Please design the floor that carries battery and power parts inside a robot's chassis. Lengths run back from the front cross bar.

- It rests on five 25 mm round bars at 0, 127, 254, 381 and 508 mm, each with M6 threads in its top at ±60 mm from the centre line.
- Battery: 10 kg, 176 wide × 274 long, centred at 201 mm. Its strap takes M4 screws on the centre line at 46 and 356 mm.
- Other M4 points: fuse holder ±30 at 441; contactors on the centre line at 479, 537, 549 and 607; resistor 32 mm to the right at 559 and 597.
- It goes in from above through a 190 mm wide opening. As far back as 57 mm, nothing may stand over 23 mm above the bars.
- On each side a motor's brake release case hangs down to 9.5 mm above the bars, from 434 to 465 mm and from 82.5 to 89.5 mm off the centre line.

The underside can't be reached once it is in. Fifty a year.

The bars support the load every 127 mm, so thin sheet is enough. I use 2 mm 5052-H32, laser cut, which takes a 2 mm inside bend without cracking. The tray weighs about 0.75 kg, against 2.2 kg in steel.

It is 184 mm wide, which leaves 3 mm a side in the opening, and 180 mm inside, so the battery has 2 mm a side. A lip along each edge keeps the battery from sliding sideways and stiffens the 111 mm that overhangs the last bar. At 20 mm high, the lips pass under the 23 mm limit. They clear the brake release cases by only 0.5 mm a side, which is too little: the play of the screws can take 0.3 mm, and a lip that is folded 1° too far leans in by another 0.3 mm at its top, so it can touch a case. The tray must be made 2 mm wider than drawn, 182 mm inside and 186 mm outside. That leaves 1.5 mm a side at the cases, 2 mm in the opening and 3 mm beside the battery.

Six 6.6 mm holes fix it to the first, fourth and fifth bars. The other two lie under the battery, where screw heads would lift it. Ten 5.4 mm holes take press-in M4 nuts, since nobody can hold a nut from below.

The model, in CadQuery:

```python
"""Battery tray. The front cross bar is at y = -489; +y is back and +x is left. The tray's underside, which rests on the bars, is at z = 0."""

import cadquery as cq

SIDES = (1, -1)  # left, right
CLEAR = {3: 3.4, 4: 4.5, 5: 5.5, 6: 6.6, 8: 9, 10: 11}  # ISO 273 medium holes
WHEEL_PITCH = 127
WHEEL_MID = -165
WHEEL_YS = [WHEEL_MID + k * WHEEL_PITCH for k in range(-2, 3)]
ARM_REACH = 70
PIVOT_YS = [y - ARM_REACH for y in WHEEL_YS]
TRAY_T, TRAY_X, TRAY_LIP, TRAY_FRONT, TRAY_REAR = 2, 92, 20, -505, 130
TRAY_SCREWS = [(s * 60, PIVOT_YS[k]) for k in (0, 3, 4) for s in SIDES]
BATTERY, BATTERY_Y = (176, 274, 130), -288
STRAP_HOLE = 18


def ear_spots(*names):
    """Where the screws of these bought units stand, on the faces that they are mounted on."""
    return [(px + x, py + y) for name in names for px, py in PLACES[name] for x, y in EARS[name]]


STRAP_SCREWS = [(0, BATTERY_Y + s * (BATTERY[1] / 2 + STRAP_HOLE)) for s in SIDES]


def tray_nuts():
    return STRAP_SCREWS + ear_spots(*IN_TUB)


EARS = {
    "Fuse holder": [(-30, 0), (30, 0)],
    "Contactor": [(0, -29), (0, 29)],
    "Precharge resistor": [(0, -19), (0, 19)],
}
IN_TUB = ("Fuse holder", "Contactor", "Precharge resistor")

PLACES = {
    "Fuse holder": [(0, -48)],
    "Contactor": [(0, y) for y in (19, 89)],
    "Precharge resistor": [(-32, 89)],
}

# The section of a sheet that is folded with an inside radius of one thickness
INNER_R, OUTER_R = TRAY_T, 2 * TRAY_T
INNER_X = TRAY_X - TRAY_T

tray = (
    cq.Workplane("XZ", origin=(0, TRAY_REAR, 0))
    .moveTo(-TRAY_X, TRAY_LIP)
    .lineTo(-TRAY_X, OUTER_R)
    .tangentArcPoint((OUTER_R, -OUTER_R))
    .lineTo(TRAY_X - OUTER_R, 0)
    .tangentArcPoint((OUTER_R, OUTER_R))
    .lineTo(TRAY_X, TRAY_LIP)
    .lineTo(INNER_X, TRAY_LIP)
    .lineTo(INNER_X, TRAY_T + INNER_R)
    .tangentArcPoint((-INNER_R, -INNER_R))
    .lineTo(-INNER_X + INNER_R, TRAY_T)
    .tangentArcPoint((-INNER_R, INNER_R))
    .lineTo(-INNER_X, TRAY_LIP)
    .close()
    .extrude(TRAY_REAR - TRAY_FRONT)
)
tray = tray.cut(cq.Workplane("XY").pushPoints(TRAY_SCREWS).circle(CLEAR[6] / 2).extrude(TRAY_T))
tray = tray.cut(cq.Workplane("XY").pushPoints(tray_nuts()).circle(5.4 / 2).extrude(TRAY_T))

result = tray
```
